Each foot of a display figure has a thin ABS housing over a steel base plate. Near each corner, a small support must tie the housing's deck to the plate.

From the plate's top to the deck's underside is 31 mm. The plate is 5 mm thick and has a 4.5 mm hole at each place, countersunk below for an M4 screw. Stiffening ribs pass close by: keep within 7.5 mm of the hole's axis.

A visitor of 700 N may tread right above one support. If someone picks up the whole figure by a foot's handle, up to 150 N pulls on four of them. The housing must come off the plate again, from below. The yearly need is 80.

A plain round post does this, so I saw it from 14 mm ABS rod, 31 mm long. It keeps 0.5 mm from the ribs' limit and needs no turning.

ABS is chosen for its upper end, which is glued to the ABS deck; no screw head then shows on the foot. The pull is about 40 N a post, or 0.25 MPa on the glued face.

The lower end has an M4 thread in a hole 17 mm deep. A 16 mm countersunk screw passes the plate and enters the post by 11 mm, so it never reaches the bottom. Undoing it frees the housing with its posts.

Under a 700 N tread the drilled section carries about 5 MPa, low for ABS.

The model, in FreeCAD:

```python
"""Foot post. Tapped M4 from below; the housing is glued on its top."""

import FreeCAD as App
import Part
from FreeCAD import Vector

FOOT_WALL = 2
DECK_Z = 40
SOLE_T = 2
BALLAST_T = 5
POST_D = 14
POST_HOLE = 17
BALLAST_TOP = SOLE_T + BALLAST_T


def holes_up(shape, d, places, z, depth):
    """Blind holes, depth up from z."""
    for x, y in places:
        shape = shape.cut(Part.makeCylinder(d / 2, depth, Vector(x, y, z)))
    return shape


part = Part.makeCylinder(POST_D / 2, DECK_Z - FOOT_WALL - BALLAST_TOP)
part = holes_up(part, 4, [(0, 0)], 0, POST_HOLE)

result = part
Part.show(result)
```
